On a rack-carrying vehicle, a deck turns on a slewing ring. This part joins the two; 300 a year. Datum: the ring's axis and its turning upper face, angles from the bow.

- Ring: eight M8 threads on a 362 mm circle, the first at 22.5 degrees, and dowel holes at 10 and 190 degrees.
- Deck: aluminium, at most 17 mm above the datum face. It is held by eight M5 screws on a 232 mm circle and eight on 390, both from 0 degrees, and located by 8 mm dowels 476 mm apart at 0 and 180.
- A camera with lamps, 152 mm across, stands still in the middle and rises 11 mm above the datum face.
- The ring's fixed half is held by eight M8 screws on a 296 mm circle from 22.5 degrees. They should stay within reach.
- An inductive sensor at 122 mm radius, 10 degrees, has its face 10 mm below the datum and must find the deck's zero.
- Load: 1,000 kg up to 100 mm off centre, 800 N·m about the axis. Keep it light.

I use a 500 mm disc of 15 mm aluminium 6061, cut flat and then milled. Steel would weigh nearly three times as much. The disc reaches past the ring to 250 mm radius, which shortens the deck's overhang and makes room for the dowels at 238.

M8 heads sink 8.5 mm, so they lie below the deck and still clamp 6.5 mm of metal. The M5 threads go right through. Two pressed dowels at 181 mm radius can carry the peak torque alone: 800 / (2 × 0.181) = 2.2 kN each.

The 200 mm bore clears the camera's lamps by 24 mm all round. Eight 40 mm holes lie over the fixed half's screws when the deck stands at zero, so a key reaches them with the adapter in place.

An M8 thread at the sensor's radius takes a steel screw from below. Its 8 mm head passes 2 mm from the sensor and marks zero.

CAD program (FreeCAD, mm):

```python
"""Ring adapter."""

import math
import FreeCAD as App
import Part
from FreeCAD import Vector

CLEAR = {3: 3.4, 4: 4.5, 5: 5.5, 6: 6.6, 8: 9, 10: 11}


def ring_of(radius, count, start=0):
    return [polar(radius, start + 360 * k / count) for k in range(count)]


def polar(radius, angle, about=(0, 0)):
    return about[0] + radius * math.cos(math.radians(angle)), about[1] + radius * math.sin(math.radians(angle))


DECK_SCREWS = ring_of(116, 8) + ring_of(195, 8)
DOWEL_PRESS = 7.97
DECK_DOWELS = ring_of(238, 2)
LEAD_IN = 0.5
M8_SEAT = (14, 8.5)
OUTER_SCREWS = ring_of(181, 8, 22.5)
OUTER_DOWELS = ring_of(181, 2, 10)
ZERO_SENSOR = polar(122, 10)
ADAPTER_T, ADAPTER_D, ADAPTER_BORE, ADAPTER_HOLES, ADAPTER_HOLE_D = 15, 500, 200, ring_of(140, 8, 22.5), 40


def mouths(part, z, *diameters):
    """The full circles of those diameters at that height."""
    return [e for e in part.Edges if isinstance(e.Curve, Part.Circle) and e.isClosed() and abs(e.Curve.Center.z - z) < 0.001 and any(abs(2 * e.Curve.Radius - d) < 0.001 for d in diameters)]


def holes(table, bottom, top):
    """Cylinders from {diameter: places}."""
    return [Part.makeCylinder(d / 2, top - bottom, Vector(x, y, bottom)) for d, places in table.items() for x, y in places]


part = Part.makeCylinder(ADAPTER_D / 2, ADAPTER_T)
part = part.cut(holes({ADAPTER_BORE: [(0, 0)], ADAPTER_HOLE_D: ADAPTER_HOLES, DOWEL_PRESS: DECK_DOWELS + OUTER_DOWELS, 5: DECK_SCREWS, 8: [ZERO_SENSOR], CLEAR[8]: OUTER_SCREWS}, -1, ADAPTER_T + 1))
part = part.makeChamfer(LEAD_IN, mouths(part, ADAPTER_T, DOWEL_PRESS))
part = part.cut(holes({M8_SEAT[0]: OUTER_SCREWS}, ADAPTER_T - M8_SEAT[1], ADAPTER_T + 1))

result = part.removeSplitter()
Part.show(result)
```
